Outer skin of an indoor robot; 20 a year. Positions in mm from the floor under mid-axle, x rearward.

- Deck underside z 316: x −182 to 523, 550 wide, front corners 68 × 45°, sides tapering 32° from x 192.
- Chassis floor, z 75: M5 at (−80, ±120), (272, ±130). Spacers, z 284: M5 at (0, ±222).
- Tyres 264 × 85 at y ±260, z 132; 88 mm bearing flanges inboard.
- Caster plate 85 × 105 at x 460, z 199; its 160 mm wheel sweeps a radius of 125 about x 460, up to z 160.
- Front: three sensor blocks, z 252, pitch 141, each with M4 at ±19, 16 up, and wires 24 up; M18 sensors at y ±72, z 271.
- Each taper: M18 sensor 238 along, z 271; chassis-mounted stop button, 29 mm collar, 180 along, z 260.
- Rear: three 22 mm fittings, pitch 40, z 270.
- Fan, 60 mm, at (338, 85, 140), facing back, 29° down; air leaves behind the tyres.

Twenty large skins a year suit vacuum forming: one hollow tool, 8 mm ABS sheet, then routing, drilling and paint. The skin has about 2.4 times the area of its opening, so 8 mm thins to about 3.3 mm on average, near the 3 mm drawn; a 3 mm sheet would end at about 1.3 mm. A plug pushes the hot sheet in first, to even out the wall. The rim and the roofs of the wheel wells stay thickest. They and the wall around the stop buttons are routed back to 3 mm from inside, to seat the spacers and clear the parts under the deck and the buttons' brackets. The body is widest at the top and its wheel wells open downward, so the formed skin lifts straight out. Walls have 1.2° of draft, and outside edges are rounded to 9 mm, which also suits passing legs.

The wells have a 149 mm radius and their inner walls stand at y ±205. That leaves 17 mm around each tyre and at least 10 mm beside it. A 91 mm hole passes each bearing flange.

The rim is trimmed 1.2 mm below the deck, because a formed edge varies and must not carry the deck. The underside steps up to z 196 over the caster, and the fan sits in the sloping step.

The stop buttons pass through 32 mm openings without touching, so a blow on one never reaches the ABS. Twenty-four 10 mm holes behind the tyres let the air out.

The part in build123d (millimetres):

```python
"""Body shell."""

from functools import cache
from math import atan2, cos, degrees, radians, sin, tan
from build123d import *

LEFT, RIGHT = -1, 1
SIDES = (LEFT, RIGHT)


def mirrored(*points):
    """Each (x, y) on the left and on the right."""
    return [(x, side * y) for x, y in points for side in SIDES]


def corners(length, width, centre=(0, 0)):
    return [(centre[0] + a * length / 2, centre[1] + b * width / 2) for a in SIDES for b in SIDES]


def polar(radius, angle):
    return radius * cos(radians(angle)), radius * sin(radians(angle))


CLEARANCE = {2: 2.4, 2.5: 2.9, 3: 3.4, 4: 4.5, 5: 5.5, 6: 6.6, 8: 9}
AXLE_Z = 132
CASTER_X = 460
FRONT_X, REAR_X, HALF_W, CORNER = -182, 523, 275, 68
TAPER_X, TAPER = 192, 32
DECK_Z = 321
DECK_T = 5
RIM_Z = DECK_Z - DECK_T
SHELL_T, SHELL_R, OVERHANG = 3, 9, 1
RIM_GAP = 1.2  # keeps the formed rim clear of the deck
DRAFT = 1.2  # of the formed walls
BELLY_Z, BELLY_Y, FLANK_Z = 72, 210, 198
CHIN_X, CHIN_Z = -132, 168
STEP_X, STEP_R, TAIL_Z = (300, 370), 20, 196  # the underside rises over the caster
ARCH_R, ARCH_FLARE, WELL_Y, WELL_R, WELL_HOLE = 149, 45, 205, 8, 91
WEDGE_PITCH, WEDGE_Z = 141, 252
SONAR_Y, SONAR_Z, SONAR_ALONG, SONAR_HOLE = 72, 271, 238, 18.5
BUTTON_HOLE = 22.5  # IEC 60947-5-1 panel hole
STOP_ALONG, STOP_Z, STOP_WAY = 180, 260, 32
STOP_INSET = 7
REAR_PANEL_Y, REAR_PANEL_Z = 40, 270  # charging socket, brake release and key switch
FAN_Y, FAN_UP, FAN_WAY = 85, 78, 50  # the fan in the step blows in onto the computer
FAN_HOLES = corners(50, 50)
WELL_VENTS, WELL_VENT_D = [(x, z) for x in range(-45, 46, 18) for z in (222, 240)], 10  # the air leaves behind the tyres
BELLY_SCREWS = mirrored((-80, 120), (272, 130))
ARCH_SCREWS = mirrored((0, 222))
WEDGE_H = 45
WEDGE_OUT = 28
WEDGE_TIP = 11
WEDGE_LAND = 2.5
WEDGE_SCREW_Y = 19
WEDGE_SCREW_UP = 16
WEDGE_SEAT_DEPTH = 7
WEDGE_WAY = 9
CASTER_PLATE = (85, 105)
ARCH_TOP = AXLE_Z + ARCH_R + SHELL_T
TYRE_D = 2 * AXLE_Z


def both_sides(half):
    """The closed outline of which half is the left side."""
    return [*half, *[(x, -y) for x, y in reversed(half)]]


def facing(point, direction, x_dir=None):
    """A place whose z axis points along direction."""
    return Plane(point, x_dir=x_dir, z_dir=direction).location


def spots(points, z=0, frame=Location()):
    return [frame * Pos(x, y, z) for x, y in points]


def from_below(places):
    return [place * Rot(180, 0, 0) for place in places]


def drilled(places, diameter, depth):
    with Locations(*places):
        Hole(diameter / 2, depth)


def deck_edge(point, azimuth):
    """A point of the deck's lower edge: x along it, y up, z outward."""
    return facing((*point, RIM_Z), polar(1, azimuth), polar(1, azimuth + 90))


def shell_wall(edge):
    """The body shell's outside under that edge, with y up from the floor."""
    return edge * Pos(0, 0, -OVERHANG) * Rot(DRAFT, 0, 0) * Pos(0, -RIM_Z)


FRONT_EDGE, REAR_EDGE = deck_edge((FRONT_X, 0), 180), deck_edge((REAR_X, 0), 0)
TAPER_EDGE = {side: deck_edge((TAPER_X, side * HALF_W), side * (90 - TAPER)) for side in SIDES}
FRONT_FACE, REAR_FACE = shell_wall(FRONT_EDGE), shell_wall(REAR_EDGE)
TAPER_FACE = {side: shell_wall(edge) for side, edge in TAPER_EDGE.items()}
WEDGE_SEATS = spots([(k * WEDGE_PITCH, WEDGE_Z) for k in (1, 0, -1)], frame=FRONT_FACE)
SONAR_SEATS = [*[FRONT_FACE * Pos(-side * SONAR_Y, SONAR_Z) for side in SIDES],
               *[TAPER_FACE[side] * Pos(-side * SONAR_ALONG, SONAR_Z) for side in SIDES]]
STOP_SEATS = [TAPER_EDGE[side] * Pos(-side * STOP_ALONG, STOP_Z - RIM_Z, -STOP_INSET) for side in SIDES]
CHARGE_SEAT, RELEASE_SEAT, KEY_SEAT = REAR_SEATS = spots([(k * REAR_PANEL_Y, REAR_PANEL_Z) for k in (-1, 0, 1)], frame=REAR_FACE)
STEP_SLOPE = degrees(atan2(TAIL_Z - BELLY_Z, STEP_X[1] - STEP_X[0]))
FAN_SEAT = Pos(STEP_X[0], FAN_Y, BELLY_Z) * Rot(0, 180 - STEP_SLOPE, 0) * Pos(-FAN_UP, 0)
WELL_VENT_HOLES = [facing((x, side * (WELL_Y + (z - AXLE_Z) * tan(radians(DRAFT))), z), (0, side, 0)) for side in SIDES for x, z in WELL_VENTS]
WEDGE_SLOPE = Vector(WEDGE_LAND - WEDGE_OUT, WEDGE_H - WEDGE_TIP)
WEDGE_FACE = facing(Vector(WEDGE_OUT, WEDGE_TIP) + WEDGE_SLOPE / 2, (WEDGE_SLOPE.Y, -WEDGE_SLOPE.X, 0), (0, 0, 1))
WEDGE_WAY_UP = (WEDGE_FACE * Pos(0, 0, -WEDGE_SEAT_DEPTH)).position.Y
WEDGE_SCREW_HOLES = [seat * Pos(side * WEDGE_SCREW_Y, WEDGE_SCREW_UP) for seat in WEDGE_SEATS for side in SIDES]
WEDGE_LEAD_HOLES = [seat * Pos(0, WEDGE_WAY_UP) for seat in WEDGE_SEATS]
SHELL_SCREW_HOLES = from_below([*spots(BELLY_SCREWS, BELLY_Z), *spots(ARCH_SCREWS, ARCH_TOP - SHELL_T)])
AXLES = [facing((0, 0, AXLE_Z), (0, side, 0), (0, 0, 1)) for side in SIDES]


def deck_outline():
    rear_half = HALF_W - (REAR_X - TAPER_X) * tan(radians(TAPER))
    return both_sides([(FRONT_X, CORNER - HALF_W), (FRONT_X + CORNER, -HALF_W), (TAPER_X, -HALF_W), (REAR_X, -rear_half)])


@cache
def body_form(wall, top):
    """The body's shape up to top, less wall all round: a faceted core, grown by the edge radius."""
    spare = 30
    high = RIM_Z + 2 * spare
    nose_x, nose_z = 2 * (FRONT_X + OVERHANG) - CHIN_X, 2 * CHIN_Z - BELLY_Z
    flank_y, flank_z = 2 * (HALF_W - OVERHANG) - BELLY_Y, 2 * FLANK_Z - BELLY_Z
    with BuildPart() as well:
        with BuildSketch(Plane.XZ):
            with Locations((0, AXLE_Z)):
                Circle(ARCH_R + SHELL_R)
                Rectangle(ARCH_R + SHELL_R, TYRE_D, rotation=2 * DRAFT, align=(Align.MIN, Align.MAX))
                Rectangle(ARCH_R + SHELL_R, TYRE_D, rotation=-ARCH_FLARE, align=Align.MAX)
        extrude(amount=HALF_W + spare)
        split(bisect_by=Plane((0, SHELL_R - WELL_Y, AXLE_Z), z_dir=(0, -cos(radians(DRAFT)), -sin(radians(DRAFT)))))
        fillet(well.faces().sort_by(Axis.Y)[-1].edges().filter_by(lambda edge: edge.bounding_box().max.Z > BELLY_Z), SHELL_R + WELL_R)
        mirror(about=Plane.XZ)
    with BuildPart() as form:
        with BuildSketch(Plane.XY.offset(RIM_Z + spare)):
            Polygon(*deck_outline(), align=None)
            offset(amount=-OVERHANG - SHELL_R, kind=Kind.INTERSECTION)
        extrude(amount=-RIM_Z)
        draft(form.faces().filter_by(Plane.XY, reverse=True), Plane.XY.offset(RIM_Z), -DRAFT)
        with BuildSketch(Plane.XZ) as profile:
            Polygon((nose_x, nose_z), (CHIN_X, BELLY_Z), (STEP_X[0], BELLY_Z), (STEP_X[1], TAIL_Z),
                    (REAR_X + spare, TAIL_Z), (REAR_X + spare, high), (nose_x, high), align=None)
            offset(amount=-SHELL_R, kind=Kind.INTERSECTION)
            fillet(profile.vertices().sort_by_distance((STEP_X[1], TAIL_Z))[0], SHELL_R + STEP_R)
        extrude(amount=HALF_W, both=True, mode=Mode.INTERSECT)
        with BuildSketch(Plane.YZ):
            Polygon((-flank_y, high), (-flank_y, flank_z), (-BELLY_Y, BELLY_Z), (BELLY_Y, BELLY_Z), (flank_y, flank_z), (flank_y, high), align=None)
            offset(amount=-SHELL_R, kind=Kind.INTERSECTION)
        extrude(amount=REAR_X, both=True, mode=Mode.INTERSECT)
        add(well.part, mode=Mode.SUBTRACT)
        offset(amount=SHELL_R - wall, kind=Kind.ARC)
        split(bisect_by=Plane.XY.offset(top), keep=Keep.BOTTOM)
    return form.part


CASTER_WINDOW = (CASTER_PLATE[0] + 4, CASTER_PLATE[1] + 4, 10)


def shell_holes():
    return [(WEDGE_SCREW_HOLES, CLEARANCE[4]), (WEDGE_LEAD_HOLES, WEDGE_WAY), (SONAR_SEATS, SONAR_HOLE),
            (REAR_SEATS, BUTTON_HOLE), (SHELL_SCREW_HOLES, CLEARANCE[5]), (spots(FAN_HOLES, frame=FAN_SEAT), CLEARANCE[4]), (WELL_VENT_HOLES, WELL_VENT_D)]


with BuildPart() as shell:
    add(body_form(0, RIM_Z - RIM_GAP))
    add(body_form(SHELL_T, RIM_Z + SHELL_T), mode=Mode.SUBTRACT)
    drilled([axle * Pos(0, 0, WELL_Y) for axle in AXLES], WELL_HOLE, 2 * SHELL_T)
    with BuildSketch(Plane.XY.offset(TAIL_Z)):
        with Locations((CASTER_X, 0)):
            RectangleRounded(*CASTER_WINDOW)
    extrude(amount=SHELL_T, mode=Mode.SUBTRACT)
    for places, diameter in shell_holes():
        drilled(places, diameter, 2 * SHELL_T)
    drilled(STOP_SEATS, STOP_WAY, STOP_INSET)
    drilled([FAN_SEAT], FAN_WAY, 2 * SHELL_T)

result = shell.part
```
